This gear passes the drive from a 17-tooth pinion to a 29-tooth wheel gear in a crawler's gearbox. Both mates are module 0.8, 20 degree, 8 mm wide and hardened. From our gear's axis the pinion is 17.6 mm away and the wheel gear 22.4 mm, on opposite sides in one straight line.

It turns on a fixed, hardened and ground 8 mm stub that is held at both ends. The room along the stub is 8.6 mm. The wheel gear's peak torque is 7.4 N m, in both directions. Our gear turns at up to 74 rpm. The gearbox is sealed and greased. We need 80 gears a year.

The centre distances fix the teeth: 2 x 17.6 / 0.8 - 17 = 27, and 2 x 22.4 / 0.8 - 29 gives the same.

At the wheel gear's 11.6 mm pitch radius, 7.4 N m is 638 N. Each tooth is bent one way by the pinion and the other way by the wheel gear, at about 638 / (8 x 0.8 x 0.35) = 285 MPa. That calls for 16MnCr5, case-hardened after hobbing.

The two tooth forces add on the stub: 2 x 638 = 1,276 N. A drawn-cup needle bearing, 8 x 12 x 8, takes this in the gear's own 8 mm width. It leaves 3.8 mm of steel between bore and tooth root, about twice the tooth height. The bore is ground to 11.99 mm after hardening, so the thin cup is pressed into a round seat, and a 0.3 mm chamfer leads it in.

The model, in CadQuery:

```python
"""Transfer gear."""

import math
import cadquery as cq

HK0808 = (8, 12, 8)
LEAD = 0.3
SEAT_FIT = 0.01
NEEDLE_SEAT = HK0808[1] - SEAT_FIT
MODULE = 0.8
TRANSFER_TEETH = 27
BACKLASH = 0.06
GEAR_W = 8


def polar(r, angle):
    return r * math.cos(angle), r * math.sin(angle)


def flank(module, teeth, backlash):
    """Radius and half angle of a 20 degree involute tooth at its root, base, middle and tip."""
    pitch = module * teeth / 2
    base, root, tip = pitch * math.cos(math.radians(20)), pitch - 1.25 * module, pitch + module
    involute = lambda r: math.tan(math.acos(base / r)) - math.acos(base / r)
    half = lambda r: (math.pi * module / 2 - backlash) / (2 * pitch) + involute(pitch) - involute(max(r, base))
    low = max(base, root)
    return [(r, half(r)) for r in (root, low, (low + tip) / 2, tip)]


def spur(module, teeth):
    root, low, middle, tip = flank(module, teeth, BACKLASH)
    step = 2 * math.pi / teeth
    wheel = cq.Workplane("XY").moveTo(*polar(root[0], -root[1]))
    for k in range(teeth):
        turn = k * step
        wheel = (
            wheel.lineTo(*polar(low[0], turn - low[1]))
            .threePointArc(polar(middle[0], turn - middle[1]), polar(tip[0], turn - tip[1]))
            .threePointArc(polar(tip[0], turn), polar(tip[0], turn + tip[1]))
            .threePointArc(polar(middle[0], turn + middle[1]), polar(low[0], turn + low[1]))
            .lineTo(*polar(root[0], turn + root[1]))
            .threePointArc(polar(root[0], turn + step / 2), polar(root[0], turn + step - root[1]))
        )
    return wheel.close()


gear = (
    spur(MODULE, TRANSFER_TEETH)
    .extrude(GEAR_W)
    .faces(">Z")
    .workplane(origin=(0, 0, GEAR_W))
    .cskHole(NEEDLE_SEAT, NEEDLE_SEAT + 2 * LEAD, 90)
)

result = gear
```
